A lift-off front door on a cleaning robot is held by magnets. At its lower left corner it also needs a support that carries its weight and sets its height.

The door is a curved plastic shell of about 1.5 kg, with a second support on the right. Your datum is the chassis' flat top and the front face of a small steel strike standing on it.
- The strike is 28 mm wide. The magnet, a disc 12 × 3 mm with 22 N of pull, must meet it on its upright centreline, 24 mm above the chassis.
- The chassis top reaches about 20 mm ahead of the strike.
- The door's inside lies 40 to 50 mm ahead of the strike and slants across the part; its surface is supplied as data.

Nothing may show on the door's outside. The door comes off daily. 300 a year.

One block can do both jobs: it stands on the chassis and carries the magnet. It is glued to the door, so its front face must follow the curve; I have it laser-sintered in PA12, with 0.2 mm left for glue.

The block is 18 mm wide and 33 mm high, and its underside is level with the chassis top. Half the door's weight, about 7 N, goes straight down through it, so the magnet only has to hold the door in.

The magnet's pocket is 12.3 mm across and 2.5 mm deep. The magnet therefore stands 0.5 mm proud and touches the steel before the plastic does, which keeps its full pull.

A 7 mm hole runs on from the pocket to the front face. It saves material behind the magnet.

CAD program (build123d, mm):

```python
"""Left door foot. Origin on the floor under the robot's drive axle; the front is toward -x, the left toward -y, z is up.
The chassis' top is at z = 220, the strike's front face at x = -424 and its upright centreline at y = -196.
The right foot is built first, then mirrored."""

import functools
import math
from build123d import *

WALL = 4
SIDE_DRAFT = 1.5
SEAM_X = -38
NOSE_ROWS = ((50, -492, 260, 1100, 80, 20000), (175, -495, 266, 1100, 82, 20000), (300, -493, 263, 900, 92, 16000),
             (425, -483, 257, 700, 106, 12000), (550, -463, 246, 540, 120, 8000), (675, -432, 231, 430, 132, 5000),
             (800, -390, 213, 350, 139, 3500), (925, -338, 192, 300, 142, 2600), (1050, -276, 168, 250, 138, 2100))
SIDES = (-1, 1)
CHASSIS_Z = 220
FRAME_X = (-319, 110)


def sin(degrees):
    return math.sin(math.radians(degrees))


def cos(degrees):
    return math.cos(math.radians(degrees))


def tan(degrees):
    return math.tan(math.radians(degrees))


def outline(*corners):
    """A face through corners (u, v) or (u, v, radius)."""
    points, edges, ends = [Vector(*c[:2]) for c in corners], [], []
    for k, (corner, p) in enumerate(zip(corners, points)):
        if len(corner) > 2 and corner[2]:
            back, on = (points[k - 1] - p).normalized(), (points[(k + 1) % len(points)] - p).normalized()
            half, r = back.get_angle(on) / 2, corner[2]
            ends.append((p + back * (r / tan(half)), p + (back + on).normalized() * (r / sin(half) - r), p + on * (r / tan(half))))
        else:
            ends.append((p,))
    for here, there in zip(ends, ends[1:] + ends[:1]):
        if len(here) > 1:
            edges.append(Edge.make_three_point_arc(*here))
        if (there[0] - here[-1]).length > 1e-6:
            edges.append(Edge.make_line(here[-1], there[0]))
    face = Face(Wire(edges))
    return face if face.normal_at().Z > 0 else -face


def rect(u0, v0, u1, v1, r=0):
    return outline((u0, v0, r), (u1, v0, r), (u1, v1, r), (u0, v1, r))


def prism(face, plane, start, end):
    """A face laid on a plane and drawn along its normal from start to end."""
    return Solid.extrude(plane.offset(start) * face, plane.z_dir * (end - start))


def aim(point, way, x_dir=None):
    """A place at a point, its z along way."""
    return Plane(point, x_dir=x_dir, z_dir=way).location


def drill(places, diameter, depth, above=2):
    """Holes along each place's z, from depth below it to above over it, in the part being built."""
    add([Solid.make_cylinder(diameter / 2, depth + above, Plane(p).offset(-depth)) for p in places], mode=Mode.SUBTRACT)


def pad(face, start, end, plane=Plane.XY, mode=Mode.ADD):
    add(prism(face, plane, start, end), mode=mode)


STRIKE_X, MAGNET_D, MAGNET_H = -424, 12, 3  # 22 N each; the door comes off by its lower edge
MAGNETS = [aim((x, s * y, z), (-1, 0, 0)) for x, y, z in ((FRAME_X[0], 142, 675), (STRIKE_X, 196, CHASSIS_Z + 24)) for s in SIDES]


def plan_section(row, inset, run_on=10):
    """One level of the nose or tail: five tangent arcs, run on past the seam."""
    z, tip, half, tip_r, corner_r, side_r = row
    way = math.copysign(1, tip - SEAM_X)
    tip_centre, side_centre = Vector(abs(tip - SEAM_X) - tip_r, 0), Vector(-side_r * sin(SIDE_DRAFT), half - side_r * cos(SIDE_DRAFT))
    span, a, b = side_centre - tip_centre, tip_r - corner_r, side_r - corner_r
    along = (a * a - b * b + span.length ** 2) / (2 * span.length)
    unit = span.normalized()
    centre = tip_centre + unit * along + Vector(-unit.Y, unit.X) * math.sqrt(a * a - along * along)
    first, second = (centre - tip_centre).normalized(), (centre - side_centre).normalized()
    past = sin(SIDE_DRAFT) - (run_on + inset) / side_r
    last = Vector(past, math.sqrt(1 - past * past))
    side = [centre + first * (corner_r - inset), centre + (first + second).normalized() * (corner_r - inset), centre + second * (corner_r - inset),
            side_centre + (second + last).normalized() * (side_r - inset), side_centre + last * (side_r - inset)]
    points = [*(Vector(p.X, -p.Y) for p in side[::-1]), tip_centre + Vector(tip_r - inset, 0), *side]
    points = [Vector(SEAM_X + way * p.X, p.Y, z) for p in points]
    return Wire([*(Edge.make_three_point_arc(*points[k:k + 3]) for k in range(0, 10, 2)), Edge.make_line(points[-1], points[0])])


@functools.cache
def skin(rows, inset=0, run_on=10):
    """The inset is taken square to the skin, so a leaning tip is set back further."""
    sections = []
    for below, (z, tip, *sizes), above in zip(rows[:1] + rows, rows, rows[1:] + rows[-1:]):
        lean = math.hypot(1, (above[1] - below[1]) / (above[0] - below[0])) - 1
        sections.append(plan_section((z, tip + inset * lean, *sizes), inset, run_on))
    return Solid.make_loft(sections)


GLUE_LINE = 0.2


def door_post(magnet, foot=None):
    """Bonded to the door; it holds a magnet, and the lower ones stand on the chassis."""
    x, y, z = magnet.position
    with BuildPart() as post:
        pad(rect(y - 9, foot or z - 9, y + 9, z + 9, 3), -520, x - 0.5, Plane.YZ)
        add(skin(NOSE_ROWS, WALL + GLUE_LINE), mode=Mode.INTERSECT)
        drill([magnet], MAGNET_D + 0.3, 0, MAGNET_H)
        drill([magnet], 7, 0, 150)
    return post.part


@functools.cache
def make_right_door_foot():
    return door_post(MAGNETS[3], CHASSIS_Z)


part = make_right_door_foot()

with BuildPart() as other:
    add(part.mirror(Plane.XZ))

result = other.part
```
